Please design the front upright of a four-post portal frame that carries a fast robot overhead. Heights are from the floor. It stands on a steel foot plate, 200 × 200 mm, whose top is at 12 mm and whose 17.5 mm middle hole vents the post. It carries a steel box beam 100 mm wide, whose underside is at 1404 mm. Both joints are permanent and stiff, and the beam's outer face should run flush into the post.

The post carries up to 2.1 kN. Robot moves push the frame's top sideways with up to 300 N in any direction, shared by four posts, and the top may move 0.1 mm at most. It is a dry lab, and nothing else attaches to this post. Four a year.

Stiffness decides this post; its weight load is trivial. A square box resists a push equally from every side, and 100 × 100 mm matches the beam's width, so the faces run flush and the weld has an edge to follow.

With a 5 mm wall the section has I = 2.75 × 10⁶ mm⁴. Held stiffly at both ends, the post gives 12 × 210,000 × 2.75 × 10⁶ / 1392³ = 2.6 kN/mm. Its quarter share of the push, 75 N, moves the top 0.03 mm. Flexing of the foot and beam will add to that.

S235 box section is a stock size and welds to both neighbours. The only work is two square saw cuts, 1392 mm apart: the distance from the foot's top to the beam's underside. There are no holes, since nothing is attached and the foot plate's hole lets the air out in welding.

The model, in CadQuery:

```python
"""Front post. z = 0 is its lower end, on the foot plate's top, 12 mm over the floor."""

import cadquery as cq

AXIS_HEIGHT = 1300          # drive axes over the floor
FOOT_Y = 148
FOOT_T = 15
SEAT_Y = FOOT_Y + FOOT_T
SEAT_T = 6
BASE_Y = SEAT_Y + SEAT_T
BASE_T = 20                     # base and seat plates are of ground-flat plate
BASE_TOP = AXIS_HEIGHT + BASE_Y + BASE_T
POST = (100, 100, 5)
BOX_CORNER = 8
BEAM_Z = BASE_TOP - BASE_T - 65
SHOE = (200, 200, 12)
POST_L = BEAM_Z - SHOE[2]


def box_section(wide, high, wall):
    return (
        cq.Sketch()
        .rect(wide, high)
        .vertices()
        .fillet(BOX_CORNER)
        .reset()
        .face(
            cq.Sketch()
            .rect(wide - 2 * wall, high - 2 * wall)
            .vertices()
            .fillet(BOX_CORNER - wall),
            mode="s",
        )
    )


post = cq.Workplane("XY").placeSketch(box_section(*POST)).extrude(POST_L)

result = post
```
